Fingers squeeze this part to start a hand-held electric screwdriver. From its pivot axis, it fills a housing opening 19.6 mm wide, between 9.9 and 37.8 mm ahead. The pivot seats are 3.3 mm holes in two bosses 8.4 mm apart. A switch button stands 18 mm ahead, its top 2.2 mm below the axis; it changes over after 0.6 mm and needs 0.74 N. Round it stands a return spring of 4 mm inside and 5 mm outside diameter, on a floor 2.9 mm below the axis. At 12 mm long it pushes 2.5 N, rising 0.85 N per mm. That floor, reaching 36.7 mm ahead, is the inward stop; a housing edge 1.5 mm above the axis, 37.8 to 41 mm ahead, is the outward one. Starting should take under 8 N anywhere and, if possible, 2 mm of movement. Yearly need: 4,000, in a tool that may fall 1 m.

One moulding can be finger cap, pivot, spring seat and switch plunger together. I choose PC-ABS, for toughness in a fall, with a 1.6 mm wall and an open underside that a core can leave.

The cap is 26.5 x 19 mm. Its top is hollowed lengthwise to a 100 mm radius and crowned across to 16 mm, so that the finger finds its place. An 8 mm tongue runs back to 3 mm trunnions, 14 mm over their ends. A lip in front, 1.5 mm thick, meets the outward stop; the cap's front wall lands on the floor.

A post passes down inside the spring and ends 0.4 mm above the button. Switching thus takes 1.0 mm at the post, or 2.1 mm at the tip but only 1.3 mm in the middle: the 2 mm wish is met at the tip alone. Force at the post is 2.5 + 0.85 + 0.74 = 4.1 N, which is 2 N at the tip and 7 N at the rear edge.

CAD program (CadQuery, mm):

```python
"""Lever."""

import cadquery as cq

BUTTON = 2.1
DRAFT = 1
LEVER_FROM, LEVER_TO, LEVER_W, LEVER_WALL, LEVER_CROWN, LEVER_DIP, LEVER_SWEEP, LEVER_ARCH = 116, 142.5, 19, 1.6, 28, 137, 100, 16
PIVOT, PIVOT_D, PIVOT_L, TONGUE_W, TONGUE_T, LIP_L, LIP_T = (153, 16.5), 3, 14, 8, 3.2, 2.5, 1.5
START_AT = 135
START_TOP = 12.2
START_GAP = 0.4
FLOOR_TOP = 13.6
SPRING_SEAT = 25.6
LEVER_SPRING = dict(wire=0.5, outer=5, active_coils=8, free_length=15, fitted_length=SPRING_SEAT - FLOOR_TOP)
BASE = (True, True, False)


def lever_form(inset=0.0):
    """The lever's cap, so far under its skin; its pivot is the y axis and its open side lies on z = 0."""
    outline = (
        cq.Sketch()
        .rect(LEVER_TO - LEVER_FROM - 2 * inset, LEVER_W - 2 * inset)
        .vertices()
        .fillet(4 - inset)
    )
    sweep = (
        cq.Workplane("XY", origin=(LEVER_DIP - PIVOT[0], 0, LEVER_CROWN - PIVOT[1] + LEVER_SWEEP))
        .moveTo(LEVER_SWEEP + LEVER_ARCH, 0)
        .circle(LEVER_ARCH - inset)
        .revolve(180, (0, 0, 0), (0, 1, 0))
    )
    return (
        cq.Workplane("XY", origin=((LEVER_FROM + LEVER_TO) / 2 - PIVOT[0], 0, 0))
        .placeSketch(outline)
        .extrude(16, taper=1.5 * DRAFT)
        .intersect(sweep)
        .faces(">Z")
        .edges()
        .fillet(2.5 - inset)
    )


post, seat = START_AT - PIVOT[0], SPRING_SEAT - PIVOT[1]

# lip, tongue, trunnions, spring seat and switch post
lip = cq.Workplane("XY", origin=(LEVER_FROM - PIVOT[0] - LIP_L / 2 + 0.5, 0, 0)).box(
    LIP_L + 1, 5, LIP_T, centered=BASE
)
tongue = cq.Workplane("XY", origin=((LEVER_TO - PIVOT[0] - 1) / 2, 0, 0)).box(
    PIVOT[0] - LEVER_TO + 1, TONGUE_W, TONGUE_T, centered=BASE
)
trunnions = cq.Workplane("XZ").cylinder(PIVOT_L, PIVOT_D / 2)
spring_seat = (
    cq.Workplane("XY", origin=(post, 0, seat))
    .circle((LEVER_SPRING["outer"] + 0.5) / 2)
    .extrude(1.2)
)
switch_post = (
    cq.Workplane("XY", origin=(post, 0, seat))
    .circle(1.3)
    .extrude(START_TOP + BUTTON + START_GAP - SPRING_SEAT, taper=DRAFT)
)

result = (
    lever_form()
    .cut(lever_form(LEVER_WALL))
    .union(lip)
    .union(tongue)
    .union(trunnions)
    .union(spring_seat)
    .union(switch_post)
)
```
